The body shell of a 90 g toy quadcopter covers the electronics, gives the toy its looks and must lift off by hand for repairs. Its datum is the crossing of four 3 mm square arms that leave at 45 degrees to the nose and are its only support; a round frame 53 mm across holds their inner ends, its top 2.6 mm above the datum; a 40 x 40 mm board lies with its top 6.8 mm above, with leads looping to about 17 mm, and propeller tips pass 23 mm above the datum, no nearer the middle than 44 mm. It carries two white 3 mm lamps that shine forward and two red ones that shine back, takes knocks in crashes, should weigh as little as possible, and is needed 100,000 times a year.

Nothing loads this shell but knocks, so I want a skin that gives and springs back. PET sheet formed to 0.25 mm does that at a fraction of a moulding's weight, and its double curves and two shoulder nacelles stiffen it.

It is 147 mm long, 62 wide and about 28 high over the cockpit, with its rim some 4 mm below the arms' axes. Each arm passes a keyhole: a 4.3 mm hole, just over the tube's 4.24 mm diagonal, with a 2 mm slit down to the rim. The slit is narrower than the 3 mm arm, so the skin has to spread and then snaps shut. No other fastener is needed.

The lamps look out of 3.1 mm holes in the end faces of the nacelles, and scoops in the body leave their light free. Holes and slits are cut after forming.

The part in CadQuery (millimetres):

```python
"""Canopy: z = 0 on its rim, 4.3 below the crossing of the arms and tilted to them by RIM_RISE; the nose points to -y. BOOM_Z and RIM_Z are heights above the ground."""

import math
import cadquery as cq

BOOM_Z = 59
CORNERS = {"front left": (-45, 51, 1), "rear left": (45, 142, -1), "rear right": (135, 42, 1), "front right": (-135, 133, -1)}
RING_D = 53
RIM_Z, RIM_RISE, SKIN, SKIRT = 54.7, 1.1, 0.25, 3  # the rim rises toward the tail
FUSELAGE = [(-54, 0, 2, 5.5, 2), (-52, 0, 7, 9.5, 2), (-46, 0, 15, 14, 2), (-38, 0, 22, 18, 2), (-26, 0, 28, 22, 1.9), (-8, 0, 31, 24.8, 1.9), (10, 0, 31, 25.3, 1.9),
            (28, 0, 27.5, 23.5, 1.9), (46, 0, 19.5, 18, 1.9), (62, 0, 11.5, 11.8, 1.9), (76, 0, 5, 6.2, 1.8), (93, 0, 1.2, 1.4, 1.8)]
NACELLE = [(-45, 12, 10.5, 14, 2.5), (-37, 13, 11.8, 16.8, 2.6), (-22, 14.5, 13.6, 20.8, 2.7), (0, 15.5, 13.6, 22.8, 2.8), (20, 14.5, 12.5, 21.5, 2.8), (39, 12, 11, 17, 2.8)]
COCKPIT = [(-51, 0, 3, 10, 2.6), (-49, 0, 6.5, 14.4, 2.9), (-45, 0, 8.7, 18.2, 3.2), (-35, 0, 11, 22.6, 3.3), (-23, 0, 12, 25.5, 3.2), (-10, 0, 12, 26.9, 2.8), (2, 0, 9.5, 26.4, 2.6), (14, 0, 6, 23.4, 2.6)]
GLAZING = [(-48, 0, 2.5, 13.5, 3), (-46.5, 0, 4.8, 18, 3.2), (-43, 0, 6.6, 21.6, 3.4), (-35, 0, 7.8, 24.9, 3.5), (-23, 0, 8, 27.3, 3.5), (-14, 0, 7.2, 27.6, 3.4), (-5, 0, 5, 25, 3)]
INTAKE = ((17.6, -38, 9.3), -1, 14, 12, 12.6, 4.2)
NOZZLE = ((18.3, 34.5, 12), 1, 14, 0, 14.3, 8)
SCOOP_R, SCOOP_DRAFT = 4, 8
KEYHOLE_D, KEYHOLE_SLIT = 4.3, 2
LED_D = 3


def lean(length, angle):
    return abs(length) * math.tan(math.radians(angle))


def even_rows(rows, count):
    """Rows at even steps, on curves that pass through the given ones and never overshoot them."""
    steps = [math.hypot(b[0] - a[0], max(abs(v - u) for u, v in zip(a[1:4], b[1:4]))) for a, b in zip(rows, rows[1:])]
    rates = [[(v - u) / h for u, v in zip(a, b)] for a, b, h in zip(rows, rows[1:], steps)]
    slopes = [rates[0], *([2 * p * q / (p + q) if p * q > 0 else 0 for p, q in zip(a, b)] for a, b in zip(rates, rates[1:])), rates[-1]]
    out = []
    for i in range(count):
        s, k = i * sum(steps) / (count - 1), 0
        while k < len(steps) - 1 and s > steps[k]:
            s, k = s - steps[k], k + 1
        t, h = s / steps[k], steps[k]
        out.append([(1 + 2 * t) * (1 - t) ** 2 * a + t * (1 - t) ** 2 * h * p + t * t * (3 - 2 * t) * b + t * t * (t - 1) * h * q for a, b, p, q in zip(rows[k], rows[k + 1], slopes[k], slopes[k + 1])])
    return out


def hull(rows, count, inset=0):
    """A body of arched sections that stand SKIRT below the rim; with an inset, the room inside it."""
    rows, wires, turns = even_rows(rows, count), [], [k * math.pi / 16 for k in range(17)]
    for k, (y, centre, half, high, n) in enumerate(rows):
        before, after = rows[max(k - 1, 0)], rows[min(k + 1, count - 1)]
        slopes = [(after[i] - before[i]) / (after[0] - before[0]) for i in (2, 3)]
        shift = inset * ((k == 0) - (k == count - 1))
        half, high = (size + slope * shift - inset * math.hypot(1, slope) for size, slope in zip((half, high + SKIRT), slopes))
        points = []
        for t in turns:
            radius = (abs(math.cos(t)) ** n + abs(math.sin(t)) ** n) ** (-1 / n)
            points.append(cq.Vector(centre + half * radius * math.cos(t), y + shift, high * radius * math.sin(t) - SKIRT))
        wires.append(cq.Wire.assembleEdges([cq.Edge.makeSpline(points, parameters=turns), cq.Edge.makeLine(points[-1], points[0])]))
    return cq.Workplane(obj=cq.Solid.makeLoft(wires))


def lamp_plane(end, side=1, inset=0):
    """On a nacelle's end face at its lamp, looking out."""
    (x, y, z), way, slant, turn = end[:4]
    normal = cq.Vector(side * lean(1, turn), way, lean(1, slant)).normalized()
    return cq.Plane(cq.Vector(side * x, y, z) - normal * inset, (1, -normal.x / normal.y, 0), normal)


def outside(end, inset):
    """The space beyond a nacelle's end face."""
    return cq.Workplane(lamp_plane(end, 1, inset)).box(100, 100, 100, centered=(True, True, False))


def scoop(end, inset):
    """The hollow in the fuselage that lies open before a lamp."""
    (_, y, _), way, _, _, wall, floor = end
    reach, rise = 25, lean(25, SCOOP_DRAFT)
    corner = (wall - inset, y - way * 14, floor - inset)
    return (
        cq.Workplane("XZ", origin=corner)
        .polyline([(0, 0), (reach, -rise / 2), (reach, reach), (-rise, reach)])
        .close()
        .extrude(-way * 45)
        .edges(cq.selectors.NearestToPointSelector((corner[0], corner[1] + way * 45 / 2, corner[2])))
        .fillet(SCOOP_R + inset)
        .intersect(outside(end, inset))
    )


def canopy_body(inset=0):
    """The canopy's outer form, or with an inset the form that it is drawn over."""
    nacelle = hull(NACELLE, 9, inset)
    fuselage = hull(FUSELAGE, 32, inset)
    for end in (INTAKE, NOZZLE):
        nacelle = nacelle.cut(outside(end, inset), clean=False)
        hollow = scoop(end, inset)
        fuselage = fuselage.cut(hollow, clean=False).cut(hollow.mirror("YZ"), clean=False)
    parts = [hull(COCKPIT, 18, inset), hull(GLAZING, 14, inset), nacelle, nacelle.mirror("YZ")]
    return cq.Workplane(obj=fuselage.val().fuse(*(part.val() for part in parts)))


CANOPY = cq.Location((0, 0, RIM_Z), (1, 0, 0), RIM_RISE)


def keyholes():
    """The places, in the canopy's frame, of the booms that pass through its wall along +x."""
    return [CANOPY.inverse * cq.Location((0, 0, BOOM_Z), (0, 0, 1), arm) for arm, _, _ in CORNERS.values()]


def lamps():
    return [lamp_plane(end, side, SKIN) for end in (INTAKE, NOZZLE) for side in (1, -1)]


above_rim = cq.Workplane("XY").box(200, 300, 100, centered=(True, True, False))
canopy = canopy_body().intersect(above_rim, clean=False).cut(canopy_body(SKIN), clean=False)

keyhole = (
    cq.Workplane("YZ", origin=(RING_D / 2, 0, 0))
    .circle(KEYHOLE_D / 2)
    .extrude(RING_D / 2)
    .union(
        cq.Workplane("XY", origin=(RING_D / 2, 0, -2 * KEYHOLE_D))
        .box(RING_D / 2, KEYHOLE_SLIT, 2 * KEYHOLE_D, centered=(False, True, False))
    )
)
for place in keyholes():
    canopy = canopy.cut(cq.Workplane(obj=keyhole.val().moved(place)), clean=False)
for plane in lamps():
    canopy = canopy.cut(cq.Workplane(plane).workplane(offset=-0.5).circle((LED_D + 0.1) / 2).extrude(1.5), clean=False)

result = canopy
```
